One of two opposed fingers that swing to grip a sleeve; 1,200 a year. Sizes run from the pivot axis, finger open, "out" being away from the gripper's centre plane, 10 mm inward.

- Pivot: 3 mm hardened dowel across an 8 mm slot.
- Piston: flat 12 mm face, axis 16.5 up, level with the pivot when open; pushes out 4.5 mm with up to 85 N. Its bore's mouth ends 3.3 out.
- Swing: 15°, ended by the slot's roof, 5 up. The sleeve is met at 11°.
- Spring: 6 mm across, up to 28 N. At 11° it lies level, 8 below the pivot, and ends 2.5 out.
- Pad: 20 x 25 mm back, upright at 21 out, from 20 to 45 below. Four 3 mm studs, 11 x 12.5 apart, have 4.3 mm heads 2.6 long that must catch 1.5 mm behind the pad. The pad carries 27 N.
- Nothing beyond 30 out.

The piston's 85 N bends the tail hardest just above the hub. At 3.8 mm thick and 7.85 mm wide it sees 85 × 12.4 / 18.9 = 56 MPa, every cycle. 7075-T6 takes that with room to spare and mills well from bar.

The tail ends in an 8 mm radius crown, so it meets the flat piston squarely at every angle. Below the crown it is cut back to 4.2 mm out, clear of the bore's mouth. An inward heel lies flat on the slot's roof at 15°. Its end is round about the pivot at 9.9 mm, so two heels pass with 0.2 mm between them.

The spring pocket is 11 mm deep and tilted 11°, so it is level when gripping. Its mouth is oblong for off-centre sleeves, and round behind to keep the spring from buckling.

The paddle is 4 mm thick: 3 mm stud holes open into 4.5 mm seats, 2.5 mm deep, which take the heads. Inside corners are R2 or more for a 4 mm cutter.

The model, in FreeCAD:

```python
"""Finger."""

import math
import FreeCAD as App
import Part
from FreeCAD import Vector

EDGE = 0.3  # edge break
SLOT_W = 8
SLOT_ROOF = 5  # above the pivots
PIVOT_Y = 10
SWING = 15  # from open to the heel stop
GRIP = 11  # shut so far on the work
FINGER_W = SLOT_W - 0.15  # 0.11 of play once both are anodised
PIVOT_HOLE_D = 3.06  # the hard coat closes it to a running fit of 3.03
TAIL_TOP, TAIL_TIP_Y = 21, 3
NOSE_R, NOSE_Y, NOSE_Z = 8, 8, 18.5  # crown that bears on the piston: radius and centre
NOSE_FOOT = 14.2
RELIEF_Y, RELIEF_TOP = 4.2, 12  # clears the lip of the bore
BACK_Y, BACK_TOP, BACK_FOOT = 8, 10, -8.7
BACK_R, CRANK_R, BELLY_R, CORNER_R = 15, 8, 5, 0.8
INSIDE_R = 2.1  # inside corners take a 4 mm cutter
HUB_TOP = 4
HEEL_R = PIVOT_Y - 0.1  # the heel's end is round about the pivot and runs 0.2 clear of the other heel
HEEL_FOOT = 1.2  # below the pivot when gripping
HUB_FACE, HUB_FACE_TOP = 8.5, 2.5  # spring face, inward of the pivot and below it when gripping
HUB_FOOT, BELLY_Y = 12, 2  # the hub's underside, and where the belly leaves it, when gripping
HEEL_HOLE_D, HEEL_HOLE_Y = 4.5, 5.8  # lightens the heel
PIVOT_LEAD = 0.5  # lead-in for the pin
KNEE = (23.9, -13.9)
ARMPIT_Z = -17.3
PADDLE_Y, PADDLE_T = 21, 4
PADDLE_W, PADDLE_H, PADDLE_TOP = 20, 25, -20
PADDLE_ROOT_R = 2
NECK_TOP = -16  # the lever's edge break runs out here
STUD_PITCH_X, STUD_PITCH_Z = 11, 12.5
STUD_HOLE_D, STUD_LEAD = 3, 0.5  # countersunk on the pad's side
STUD_SEAT_D, STUD_SEAT_L = 4.5, 2.5
POCKET_D, POCKET_L, POCKET_DROP = 6.3, 11, 8  # the two pockets guide 22 of the spring's 25 mm when gripping
POCKET_RISE, POCKET_RISE_L = 0.8, 2.5  # an oblong mouth for off-centre work; the round bore behind it stops the spring buckling
PADDLE_MID = PADDLE_TOP - PADDLE_H / 2
PADDLE_BACK = PADDLE_Y + PADDLE_T


def on_finger(y, z, shut):
    """The finger's own (y, z) of a place that is measured from the pivot with the finger shut so far."""
    a = math.radians(shut)
    return y * math.cos(a) - z * math.sin(a), y * math.sin(a) + z * math.cos(a)


def finger_outline(width):
    """The finger from the side, in (y, z): tail, hub with its heel, crank and paddle; as a slab of this width."""
    def nose(z):
        return NOSE_Y - math.sqrt(NOSE_R ** 2 - (z - NOSE_Z) ** 2), z

    def heel(z, shut):
        return on_finger(-math.sqrt(HEEL_R ** 2 - z ** 2), z, shut)

    def point(at):
        return Vector(-width / 2, *at)

    # the heel's top lies flat on the slot's roof at the end of the swing
    swing = math.radians(SWING)
    heel_root = ((HUB_TOP * math.cos(swing) - SLOT_ROOF) / math.sin(swing), HUB_TOP)
    heel_tip, heel_foot = heel(SLOT_ROOF, SWING), heel(-HEEL_FOOT, GRIP)
    foot = PADDLE_TOP - PADDLE_H
    upper = [
        (nose(NOSE_FOOT), 2 * CORNER_R), ((RELIEF_Y, RELIEF_TOP), INSIDE_R), ((RELIEF_Y, HUB_TOP), INSIDE_R),
        (heel_root, 0), (heel_tip, CORNER_R / 2),
    ]
    lower = [
        (heel_foot, CORNER_R), (on_finger(-HUB_FACE, -HUB_FACE_TOP, GRIP), INSIDE_R),
        (on_finger(-HUB_FACE, -HUB_FOOT, GRIP), CORNER_R / 2), (on_finger(-BELLY_Y, -HUB_FOOT, GRIP), BELLY_R),
        ((PADDLE_Y, ARMPIT_Z), INSIDE_R), ((PADDLE_Y, foot), 0), ((PADDLE_BACK, foot), 0),
        ((PADDLE_BACK, PADDLE_TOP + 1), 0), (KNEE, CORNER_R), ((BACK_Y, BACK_FOOT), CRANK_R),
        ((BACK_Y, BACK_TOP), BACK_R), ((TAIL_TIP_Y, TAIL_TOP), CORNER_R), (nose(TAIL_TOP), CORNER_R),
    ]
    edges = Part.makePolygon([point(at) for at, _ in upper]).Edges
    edges.append(Part.Arc(point(heel_tip), point((-HEEL_R, 0)), point(heel_foot)).toShape())
    edges += Part.makePolygon([point(at) for at, _ in lower]).Edges
    edges.append(Part.Arc(point(nose(TAIL_TOP)), point(nose(NOSE_Z)), point(nose(NOSE_FOOT))).toShape())
    slab = Part.Face(Part.Wire(edges)).extrude(Vector(width, 0, 0))
    for at, radius in upper + lower:
        if radius:
            corner = min(slab.Edges, key=lambda e: e.CenterOfMass.distanceToPoint(Vector(0, *at)))
            slab = slab.makeFillet(radius, [corner])
    return slab


neck = PADDLE_TOP + PADDLE_ROOT_R

# paddle, blended into the neck
half_w, half_neck = PADDLE_W / 2, FINGER_W / 2
root_x = half_neck + PADDLE_ROOT_R
root_mid = PADDLE_ROOT_R * math.sqrt(0.5)
front = Part.makePolygon([
    Vector(-root_x, 0, PADDLE_TOP), Vector(-half_w, 0, PADDLE_TOP), Vector(-half_w, 0, PADDLE_TOP - PADDLE_H),
    Vector(half_w, 0, PADDLE_TOP - PADDLE_H), Vector(half_w, 0, PADDLE_TOP), Vector(root_x, 0, PADDLE_TOP),
]).Edges
front.append(Part.Arc(Vector(root_x, 0, PADDLE_TOP), Vector(root_x - root_mid, 0, neck - root_mid),
                      Vector(half_neck, 0, neck)).toShape())
front += Part.makePolygon([
    Vector(half_neck, 0, neck), Vector(half_neck, 0, NECK_TOP),
    Vector(-half_neck, 0, NECK_TOP), Vector(-half_neck, 0, neck),
]).Edges
front.append(Part.Arc(Vector(-half_neck, 0, neck), Vector(-root_x + root_mid, 0, neck - root_mid),
                      Vector(-root_x, 0, PADDLE_TOP)).toShape())
paddle = Part.Face(Part.Wire(front)).extrude(Vector(0, 2 * PADDLE_BACK, 0))
paddle = paddle.common(finger_outline(2 * PADDLE_W))
ends = [e for e in paddle.Edges if abs(abs(e.CenterOfMass.x) - PADDLE_W / 2) < 1e-4]
paddle = paddle.makeChamfer(EDGE, ends)

# lever, with its edges broken
lever = finger_outline(FINGER_W)
flanks = [e for e in lever.Edges if abs(abs(e.CenterOfMass.x) - FINGER_W / 2) < 1e-4]
lever = lever.makeChamfer(EDGE, flanks)
finger = paddle.fuse(lever).removeSplitter()

# pivot, and the hole that lightens the heel
holes = []
for at, d, lead in (
    ((0, 0), PIVOT_HOLE_D, PIVOT_LEAD),
    (on_finger(-HEEL_HOLE_Y, 0, GRIP), HEEL_HOLE_D, EDGE),
):
    holes.append(Part.makeCylinder(d / 2, FINGER_W + 2, Vector(-FINGER_W / 2 - 1, *at), Vector(1, 0, 0)))
    for side in (-1, 1):
        holes.append(Part.makeCone(d / 2 + lead, d / 2, lead, Vector(side * FINGER_W / 2, *at), Vector(-side, 0, 0)))
finger = finger.cut(holes)

# spring pocket
mouth = Vector(0, *on_finger(-HUB_FACE, -POCKET_DROP, GRIP))
up = Vector(0, *on_finger(0, 1, GRIP))
out = Vector(0, *on_finger(-1, 0, GRIP))
placement = App.Placement(mouth, App.Rotation(up, out.cross(up), out))
r = POCKET_D / 2
bore = Part.makeCylinder(r, POCKET_L, Vector(0, 0, -POCKET_L))
slot = Part.Face(Part.Wire([
    Part.Arc(Vector(0, r, 0), Vector(-r, 0, 0), Vector(0, -r, 0)).toShape(),
    Part.LineSegment(Vector(0, -r, 0), Vector(POCKET_RISE, -r, 0)).toShape(),
    Part.Arc(Vector(POCKET_RISE, -r, 0), Vector(POCKET_RISE + r, 0, 0), Vector(POCKET_RISE, r, 0)).toShape(),
    Part.LineSegment(Vector(POCKET_RISE, r, 0), Vector(0, r, 0)).toShape(),
])).extrude(Vector(0, 0, -POCKET_RISE_L))
for tool in (bore, slot):
    finger = finger.cut(tool.transformed(placement.toMatrix()))
finger = finger.removeSplitter()
rim = [
    e for e in finger.Edges
    if abs((e.CenterOfMass - mouth).dot(out)) < 1e-4 and e.CenterOfMass.distanceToPoint(mouth) < r + EDGE
]
finger = finger.makeChamfer(EDGE, rim)

# stepped holes for the pad's studs
studs = []
along = Vector(0, 1, 0)
for x in (-STUD_PITCH_X / 2, STUD_PITCH_X / 2):
    for z in (PADDLE_MID - STUD_PITCH_Z / 2, PADDLE_MID + STUD_PITCH_Z / 2):
        back = Vector(x, PADDLE_BACK, z)
        face = Vector(x, PADDLE_Y, z)
        studs += [
            Part.makeCylinder(STUD_HOLE_D / 2, PADDLE_T, face, along),
            Part.makeCylinder(STUD_SEAT_D / 2, STUD_SEAT_L, back, -along),
            Part.makeCone(STUD_SEAT_D / 2 + EDGE, STUD_SEAT_D / 2, EDGE, back, -along),
            Part.makeCone(STUD_HOLE_D / 2 + STUD_LEAD, STUD_HOLE_D / 2, STUD_LEAD, face, along),
        ]
finger = finger.cut(studs).removeSplitter()

result = finger
Part.show(result)
```
